Please design the inner wall that carries one track's gear motor and the inboard end of its drive axle, inside a welded steel hull. It stands upright on the hull's floor plate and meets the rear wall.

Measured from the rear wall's inner face and the floor's top:
- Motor axis: 347 forward, 122 up. The motor sits on the outboard side, with a 60 mm pilot 5 high and four M8 threads on a 90 mm circle, at 45°.
- Axle axis: 93 forward, 122 up. The bearing housing comes from inboard, with a 62 mm spigot and four M6 screws on an 80 mm circle, at 45°.

A chain joins the two shafts 38 mm inboard of the wall. It pulls 4.5 kN in normal running and 9 kN at peak. A gear wheel turning overhead leaves 206 mm above the floor. The inside of the hull can get damp. We need six a year.

The wall has to keep two shafts 254 mm apart against the chain, so one flat plate takes both. It is laser-cut from S235, which welds to the floor and the rear wall along two edges. Bare, it would rust in the damp, so it is painted after welding.

The thickness comes from the motor. The chain pulls 43 mm from the plate's mid-plane, so 9 kN tips the motor with 387 N·m. Across the motor's bore the plate's section modulus is (194 − 60.5) × 10² / 6 = 2,225 mm³, which gives 174 MPa if that section takes it all. At 8 mm it would be about 265 MPa, above the steel's 235.

Ten millimetres also gives the M6 threads for the axle housing enough length. The bores are 60.5 and 62.5 mm, 0.5 over their pilots. The motor's four holes are 9 mm. The plate is 417 × 194 mm, which leaves 12 mm under the gear wheel, and its free upper corner is rounded to 30 mm.

The part in build123d (millimetres):

```python
"""Bulkhead, drawn lying flat: x runs rearward and y up. The rear wall's inner face is at x = 507, the floor's top at y = 116."""

import math
from collections import namedtuple
from build123d import *

def polar(radius, angle, centre=(0, 0)):
    return (centre[0] + radius * math.cos(math.radians(angle)), centre[1] + radius * math.sin(math.radians(angle)))


def ring(pcd, count, start=45, centre=(0, 0)):
    return [polar(pcd / 2, start + k * 360 / count, centre) for k in range(count)]


def at_z(z, points):
    return [(x, y, z) for x, y in points]


CLEAR = {3: 3.4, 4: 4.5, 5: 5.5, 6: 6.6, 8: 9, 10: 11, 12: 13.5, 16: 17.5}
Chain = namedtuple("Chain", "pitch roller plate width rows tooth teeth tip neck")
TRACK_CHAIN = Chain(15.875, 10.16, 14.7, 36.2, (-8.3, 8.3), 9, 14, 78, 54)  # 10B-2
UP = (0, 0, 1)
SIDE_T = 10
BELLY_T = 6
REAR_T = 8
HULL_REAR = 515
HULL_FLOOR = 110
BULKHEAD_FRONT = 90
BULKHEAD_TOP = 310
DRIVE_WHEEL = (414, 238)
TRACK_SPAN = 16 * TRACK_CHAIN.pitch
TRACK_MOTOR_AT = (DRIVE_WHEEL[0] - TRACK_SPAN, DRIVE_WHEEL[1])
HOUSING_PCD = 80
HOUSING_PILOT = 62
TRACK_MOTOR = ((116, 105), (100, 155), (60, 5), (25, 61), (90, 8))


def polygon(*corners):
    """A face through (x, y) corners; a third number rounds the corner, or chamfers it if negative."""
    turns = []
    for before, corner, after in zip(corners[-1:] + corners[:-1], corners, corners[1:] + corners[:1]):
        p, size = Vector(corner[:2]), corner[2] if len(corner) > 2 else 0
        a, b = (Vector(before[:2]) - p).normalized(), (Vector(after[:2]) - p).normalized()
        half = math.radians(a.get_angle(b)) / 2
        run = size / math.tan(half) if size > 0 else -size
        turns.append((p + a * run, p + (a + b).normalized() * (size / math.sin(half) - size) if size > 0 else None, p + b * run))
    edges = []
    for (start, middle, end), following in zip(turns, turns[1:] + turns[:1]):
        if (end - start).length > 1e-6:
            edges.append(Edge.make_line(start, end) if middle is None else Edge.make_three_point_arc(start, middle, end))
        if (following[0] - end).length > 1e-6:
            edges.append(Edge.make_line(end, following[0]))
    face = Face(Wire(edges))
    return face if face.normal_at().Z > 0 else -face


def sunk(points, into, *steps):
    """Cuts a stepped hole, given as (diameter, depth) corners, at each point."""
    tool = Solid.revolve(Plane.XZ * polygon((0, 0), *((d / 2, -z) for d, z in steps)), 360, Axis.Z)
    with Locations(*(Plane(p, z_dir=-Vector(into)) for p in points)):
        add(tool, mode=Mode.SUBTRACT)


def drilled(points, into, d, depth):
    sunk(points, into, (d, 0), (d, depth), (0, depth))


def slab(face, start, end, plane=Plane.XY, mode=Mode.ADD):
    """Extrudes a face between two heights over a plane."""
    extrude(plane.offset(start) * face, end - start, dir=plane.z_dir, mode=mode)


with BuildPart() as plate:
    slab(polygon((BULKHEAD_FRONT, HULL_FLOOR + BELLY_T), (HULL_REAR - REAR_T, HULL_FLOOR + BELLY_T), (HULL_REAR - REAR_T, BULKHEAD_TOP), (BULKHEAD_FRONT, BULKHEAD_TOP, 30)), 0, SIDE_T)
    for points, d in (([TRACK_MOTOR_AT], TRACK_MOTOR[2][0] + 0.5), (ring(TRACK_MOTOR[4][0], 4, 45, TRACK_MOTOR_AT), CLEAR[8]), ([DRIVE_WHEEL], HOUSING_PILOT + 0.5), (ring(HOUSING_PCD, 4, 45, DRIVE_WHEEL), 6)):
        drilled(at_z(0, points), UP, d, SIDE_T)

result = plate.part
```
